The 80 L tank of a spraying drone rests by its two shoulders on load cells, and must lift out without tools. This piece goes between, one a side, 600 a year.

Datum: on the shoulder's flat underside, midway between its two inserts, y along the machine. The shoulder has M6 inserts at y = ±90, whose heads are 13 mm wide and stand 1.5 mm proud. The tank is a plastic moulding, and their spacing strays by a millimetre or two. Across the machine, the two shoulders' inserts are 420 mm apart, and so are the cells under them. Below are two load cells, 20 mm wide, in line with the inserts. Their pads, 24 mm long, are centred at y = ±115, 4 mm under the shoulder. Each has a 6 mm cross hole for a quick-release pin, 22 mm under the shoulder.

The weight must reach the pads only, or the cells read wrong. A hard landing brings 1,320 N on each side. Pesticide drips on it.

One leg must lie under the shoulder and another hang beside the cells, so stock angle fits: 30 x 30 x 4 mm 6063-T6, sawn to 300 mm and anodised. With 1,320 N spread over the 230 mm between the pads, bending is 38 N m. Nothing keeps the angle from bowing sideways between its screws, so that makes about 56 MPa at the edge of the hanging leg, a third of the 170 MPa at which 6063-T6 yields.

In the flat leg, recesses 20 mm across the rail, 16 mm along it and 1.5 mm deep take the inserts' heads, so the tank lies on the whole rail. The screw holes are slots, 12.6 mm across the rail and 8.6 mm along it, for the moulding's scatter. The screws are button heads with a 13.6 mm collar (ISO 7380-2), which bridges the slots. Bending there is 15 N m, which the hanging leg alone takes at about 25 MPa.

The hanging leg stands 0.5 mm off the cells. Its pin holes are 7 mm for 6 mm pins. They hold the tank down, but carry no weight while it rests on the pads, so the cells read true. Slots and recesses are milled, and the pin holes drilled in a jig.

The slots are longest across the rail, because the scatter is greatest there: shrinkage that strays by 2 mm over 180 mm strays by 4.7 mm over the 420 mm between the shoulders, or 2.3 mm a side. With only 0.5 mm at the cells and 0.3 mm in plain screw holes, a narrow tank would jam on the cells, and on a wide one the pins, with 25 mm of grip, wouldn't lock. A leg set further off the cells would foul the front arms' clips, 0.5 mm outside it.

So the rails keep their distance, and the screws move in the slots, which have room for 2.3 mm across and 1 mm along at once. A jig with the cells' spacing holds the two hanging legs 441 mm apart inside while the screws are tightened. Leg, gap and cell then take 4 + 0.5 + 20 = 24.5 mm of the pins' grip on every tank. Across the rail the screws hold by friction: at 6 N m each clamps with about 5 kN, and at a friction of 0.15 holds 750 N. A push from the side can bear on one rail alone, if its leg meets the cells before the other rail's pins draw tight. Its two screws then hold 1,500 N, over one and a half times the full tank's weight.

The part in build123d (millimetres):

```python
"""Tank rail. The tank lies on z = 0, with the heads of its inserts in the recesses; the other leg is pinned to the sides of two load cells. z points down from the shoulder, and x inward from the hanging leg's outer face; the inserts are at x = 14.5."""

from collections import namedtuple
from build123d import *

BOTH = (1, -1)
X, Y, Z = Vector(1, 0, 0), Vector(0, 1, 0), Vector(0, 0, 1)
PITCH = {3: 0.5, 4: 0.7, 5: 0.8, 6: 1, 8: 1.25, 10: 1.5, 12: 1.75}  # ISO metric coarse
CLEAR = {3: 3.4, 4: 4.5, 5: 5.5, 6: 6.6, 8: 9, 10: 10.5}
CORE = {3: 2.5, 4: 3.3, 5: 4.2, 6: 5, 8: 6.8, 10: 8.5, 12: 10.2}
Bore = namedtuple("Bore", "at along d depth kind fine", defaults=["drill", None])  # kind: drill, flat, ream or tap; fine: a thread's pitch, if not coarse
CELL = (20, 110, 26)
CELL_Y = (-52, 202)
CELL_PAD = 24
TANK_RAIL, TANK_RAIL_L, TANK_RAIL_Y, TANK_RAIL_SEAT, TANK_RAIL_DROP = (30, 4), 300, sum(CELL_Y) / 2, 90, 22  # an angle under each shoulder, which rests on the load pads
TANK_RAIL_PLAY, TANK_PIN = 0.5, (6, 25, 7)  # four ball lock pins keep it there: diameter, grip and tip
INSERT_RIM = 13
INSERT_HEAD = 1.5
SEAT_SLOT = 4  # travel across the rail of the slots for the tank's screws, since its shrinkage scatters
SEAT_PLAY = 2  # added to the width of slots and recesses, for the scatter along the rail


def outline(points, plane=Plane.XY, radius=0):
    """A polygon on a plane, with its corners rounded if a radius is given."""
    with BuildSketch(plane) as sketch:
        Polygon(*points, align=None)
        if radius:
            fillet(sketch.vertices(), radius)
    return sketch.sketch


def mirrored(half):
    """A right half, completed by its left one."""
    return [*half, *[(-x, y) for x, y in reversed(half)]]


def toward(at, way):
    """A place whose z points that way."""
    return Plane(Vector(at), z_dir=Vector(way)).location


def core_and_pitch(hole):
    return (hole.d - hole.fine, hole.fine) if hole.fine else (CORE[hole.d], PITCH[hole.d])


def drill(holes):
    """Cuts holes in the piece being built. Threads stand at their major diameter, over a deeper core hole."""
    tools = []
    for hole in holes:
        r, depth = hole.d / 2, hole.depth
        section = [(0, 0), (r, 0), (r, depth)]
        if hole.kind == "tap":
            core, pitch = core_and_pitch(hole)
            r = core / 2
            section += [(r, depth), (r, depth := depth + 3 * pitch)]
        section.append((0, depth + 0.6 * r * (hole.kind in ("drill", "tap"))))
        tools.append(toward(hole.at, hole.along) * Solid.revolve(Face(Wire.make_polygon([(x, 0, z) for x, z in section])), 360, Axis.Z))
    add(tools, mode=Mode.SUBTRACT)


TANK_RAIL_OUT = CELL[0] / 2 + TANK_RAIL_PLAY + TANK_RAIL[1]
TANK_RAIL_SLOTS = [(INSERT_RIM + 1 + SEAT_PLAY, INSERT_HEAD), (CLEAR[6] + SEAT_PLAY, TANK_RAIL[1] + 1)]  # width along the rail, depth
TANK_RAIL_SIDE_HOLES = [Bore((0, s * (CELL_Y[1] - TANK_RAIL_Y - CELL_PAD / 2), TANK_RAIL_DROP), X, TANK_PIN[0] + 1, TANK_RAIL[1] + 1) for s in BOTH]  # loose, so that the pads bear the weight


def seat_slots(half, width=CLEAR[6], plane=Plane.XY):
    """Two slots, spaced along the plane's x and lying across it, for a pair of the tank's screws."""
    with BuildSketch(plane) as slots:
        with Locations(*mirrored([(half, 0)])):
            SlotCenterToCenter(SEAT_SLOT, width, rotation=90)
    return slots.sketch


leg, wall = TANK_RAIL
with BuildPart() as rail:
    extrude(outline([(0, 0), (leg, 0), (leg, wall), (wall, wall), (wall, leg), (0, leg)], Plane.XZ), TANK_RAIL_L / 2, both=True)
    for width, depth in TANK_RAIL_SLOTS:
        extrude(seat_slots(TANK_RAIL_SEAT, width, Plane((TANK_RAIL_OUT, 0, 0), Y, Z)), depth, mode=Mode.SUBTRACT)
    drill(TANK_RAIL_SIDE_HOLES)

result = rail.part
```
